The feeder terminals of a panelboard lie above its breakers and need their own removable cover, carried only by the fixed centre plate below it. Datum: the middle of that plate's upper edge, on its front face; y up, z forward.

- The plate is 1.5 mm thick. Its side walls' outer faces are at x = ±138.5, and 10-32 screws come through it at (±106.5, -13).
- Live bars and lugs reach up to y = 87, within x = ±74. No gap may open over them at the joint.
- The hinged trim seats at z = 23.3 along x = ±148, and its 10-32 screws arrive at (±148, 128.5).
- A screwdriver may push one of those screws with 50 N.
- Moulded posts stand up to z = -3.3 beyond x = ±130, from y = 143 upward.
- Close behind the plate lie its brackets, out to x = ±99 from y = -35 to -16, and the breakers, out to x = ±93 below y = -43.
- The door's upper hinge turns outside x = 157.4, from y = 33 to 74.
- Indoors, earthed. 4,000 a year.

This cover hangs out from its only support, so the push on a trim screw decides its shape. The screw is 128.5 + 13 = 141.5 mm from the lap screws. The side walls therefore run on for 100 mm behind the centre plate as two angles, which bear on its back. With 87 mm from lap screw to arm tip, 50 N becomes 50 x 141.5 / 87 = 81 N there. I estimate 150 MPa in one arm, against a yield near 210 MPa; this is still to be tested.

The part is one piece of 1.5 mm steel, punched on a turret and given seven brake bends, which suits 4,000 a year. Its floor lies directly behind the plate's level, and a tongue laps 14 mm under the plate, so the seam doesn't open onto live metal. The floor's back, at z = -3, clears the posts by 0.3 mm.

Flanges at z = 23.3 seat the trim. Their tapped collars give each screw 2.8 mm of thread.

CAD program (CadQuery, mm):

```python
"""Top cover."""

import cadquery as cq

UNF_10 = (4.83, 0.794)
PILOT_10 = 4.4
COLLAR_H = 1.3
TRIM_T = 2
FRAME_T = 1.2
GROOVE_X = 148
GROOVE_DEEP = 5.5
TOP_SCREW_Y = 350
GROOVE_Z = -TRIM_T - GROOVE_DEEP
BOX_D = 146
STACK_Y = -21.5
FRONT_T, FRONT_Z, FRONT_L = 1.5, -32, 486
PAN_W, FLANGE_OUT = 274, 157
SKIRT, LAP = 10, 14
ARM_L, ARM_X, ARM_H, ARM_PLAY = 100, 99, 17, 0.5  # an end cover's walls run on behind the centre plate's corners as two angles
COVER_W = PAN_W + 2 * (FRONT_T + ARM_PLAY)
TONGUE_W = COVER_W - 4 * FRONT_T
LAP_SCREW_X = 106.5
LAP_SCREW_Y = 230
TOP_COVER_L = 154.5
COVER_SEAM = 0.2


def folded(plane, corners, t):
    """Section of sheet t whose middle line runs through the corners, each bent square at an inner radius of t."""
    radius = 1.5 * t
    corners = [cq.Vector(x, y) for x, y in corners]
    last = len(corners) - 2
    left, right = [], []
    for k, (a, b) in enumerate(zip(corners, corners[1:])):
        ahead = (b - a).normalized()
        out = cq.Vector(-ahead.y, ahead.x) * (t / 2)
        start = a + ahead * (radius if k > 0 else 0)
        end = b - ahead * (radius if k < last else 0)
        left = left + [(start + out, end + out)]
        right = [(end - out, start - out)] + right

    section = plane.moveTo(left[0][0].x, left[0][0].y)
    for flats in (left, right):
        for k, (start, end) in enumerate(flats):
            if k > 0:
                section = section.tangentArcPoint((start.x, start.y), relative=False)
            elif flats is right:
                section = section.lineTo(start.x, start.y)
            section = section.lineTo(end.x, end.y)
    return section.close()


def both_sides(half):
    """A symmetric middle line from its right half."""
    return [(-x, z) for x, z in reversed(half)] + list(half)


def along_x(corners, t, x0, x1):
    return folded(cq.Workplane("YZ", origin=(x0, 0, 0)), corners, t).extrude(x1 - x0)


def along_y(corners, t, y0, y1):
    return folded(cq.Workplane("XZ", origin=(0, y0, 0)), corners, t).extrude(y0 - y1)


def collars(body, places, d, t, z, h=COLLAR_H):
    """Holes with a collar drawn down from the underside z of sheet t."""
    rims = cq.Workplane("XY", origin=(0, 0, z - h)).pushPoints(places).circle((d + t) / 2).extrude(h)
    holes = cq.Workplane("XY").pushPoints(places).circle(d / 2).extrude(2 * BOX_D, both=True)
    return body.union(rims).cut(holes)


def pair(x, y):
    return [(-x, y), (x, y)]


FLANGE_Z = GROOVE_Z - FRAME_T - FRONT_Z


def pan_line(floor, width=PAN_W):
    """Middle line of a pan with its face at floor: walls, seating flanges and skirts."""
    mid = FRONT_T / 2
    wall, top, skirt = width / 2 + mid, FLANGE_Z - mid, FLANGE_OUT - mid
    return both_sides([(wall, floor - mid), (wall, top), (skirt, top), (skirt, FLANGE_Z - SKIRT)])


def tongue_line(length):
    floor, wall = -1.5 * FRONT_T, length + FRONT_T / 2
    return [(-LAP, floor), (wall, floor), (wall, FLANGE_Z)]


length = TOP_COVER_L
screw_y = TOP_SCREW_Y

t, floor, side = FRONT_T, -1.5 * FRONT_T, (COVER_W + FRONT_T) / 2
cover = along_y(pan_line(-t, COVER_W), t, COVER_SEAM, length - 2 * t)
cover = cover.union(along_x(tongue_line(length), t, -TONGUE_W / 2, TONGUE_W / 2))
for s in (-1, 1):
    arm = [(s * ARM_X, floor), (s * side, floor), (s * side, ARM_H)]
    cover = cover.union(along_y(arm, t, -ARM_L, COVER_SEAM))
cover = collars(cover, pair(LAP_SCREW_X, LAP_SCREW_Y - FRONT_L / 2), PILOT_10, t, -2 * t)
cover = collars(cover, pair(GROOVE_X, abs(screw_y - STACK_Y) - FRONT_L / 2), UNF_10[0], t, FLANGE_Z - t)

result = cover
```
